On an exercise bike the saddle stands on a cranked stem, fixed to the front end of a sliding tube. 3,000 a year.

Datum: the slider's axis at the stem; x forward, z up.
- Slider: 50 high and 20 wide. Its end is shaped round the stem and welded.
- Saddle clamp: for a 22 mm round stem, gripping the top 35 mm. The stem's top is at x = -114, z = 137, and upright.
- The slider's housing, up to z = 31, passes under the stem as the saddle moves back.
- Load: 1,200 N downwards, 50 mm behind the clamp's axis, with a margin of 1.5 against a permanent bend.
- Bright finish that resists sweat.

The load hangs 114 + 50 = 164 mm behind the root, so bending decides everything. The clamp fixes the outside at 22 mm and leaves only wall and steel to choose. With a 5 mm wall the section modulus is 953 mm³: 1,200 × 164 / 953 = 207 MPa. S355 gives a margin of 1.7. S235 would give 1.1, and a 3 mm wall in S355 only 1.4.

The tube has two 90 degree bends of 38 mm radius, with 38 mm straight between them for the bender's grip. The first bend starts at the slider's top edge, which puts the level run at z = 63. Its underside clears the housing by 21 mm. Above the second bend, 36 mm of straight tube takes the clamp. Below, the stem runs the slider's full height, for the longest weld. It is polished and chromed.

The model, in CadQuery:

```python
"""Saddle stem. The origin is its foot, at the slider's lower edge, 25 below the slider's axis; x points backward, z up."""

import cadquery as cq

POST = (50, 20)
STEM_D, STEM_WALL = 22, 5  # for a 22 bicycle saddle clamp
STEM_BACK = 114
STEM_TOP = 137
STEM_BEND, STEM_RISE = 38, 63

path = (
    cq.Workplane("XZ")
    .vLine(STEM_RISE + POST[0] / 2 - STEM_BEND)
    .tangentArcPoint((STEM_BEND, STEM_BEND))
    .hLine(STEM_BACK - 2 * STEM_BEND)
    .tangentArcPoint((STEM_BEND, STEM_BEND))
    .vLine(STEM_TOP - STEM_RISE - STEM_BEND)
    .wire()
)

result = (
    cq.Workplane("XY")
    .circle(STEM_D / 2)
    .circle(STEM_D / 2 - STEM_WALL)
    .sweep(path)
)
```
